Each of a press's four columns ends 118 mm above the floor and needs something to stand on inside its foot. Without it, the press's weight would hang on the foot's M10 bolts, which have play in their holes.

The foot consists of two upright plates, 91.5 mm apart. The column, 90 x 15 mm in section, comes down between them; its 15 mm lie from 99 to 114 mm off the press's middle plane. A frame rail starts at 114 mm, and on the other side a frame plate reaches out to 85 mm. Below, the space is free.

The press weighs an estimated 293 kg and may have 100 kg of work at one end of its table, so one column brings (293/4 + 100/2) x 9.81 = 1,209 N. Pressing adds nothing. Expect oil and dirt.

Please plan for 2,400 a year.

A short bridge between the two foot plates takes the column's weight, so the bolts only hold the foot on. It is 91.5 mm long, to meet both plates, and is welded to them. The welds run along its underside only: on top a bead would lift the column, and at the long sides it would meet the frame.

At 26 mm wide it lies from 87 to 113 mm off the middle plane: 1 mm clear of the rail, 2 mm clear of the frame plate, and under 14 of the column's 15 mm.

The thickness follows from bending. Taken as a loose beam under 1,209 N spread along it, it has 1,209 x 91.5/8 = 13,800 N·mm. At 6 mm thick that is 89 MPa; at 3 mm it would be about 355, over the yield of S235.

It is a plain laser-cut rectangle. Tumbling takes off the burrs, and the powder coat comes after welding.

The model, in CadQuery:

```python
"""Foot seat, from the middle of its top face, which lies 118 above the floor and 100 off the press's middle plane. Its length, along x, runs from foot plate to foot plate."""

import cadquery as cq

POST_W = 90
FOOT_GAP = POST_W + 1.5  # its plates slip over the coated uprights
SEAT_W = 26
SEAT_T = 6

result = cq.Workplane("XY").workplane(offset=-SEAT_T).rect(FOOT_GAP, SEAT_W).extrude(SEAT_T)
```
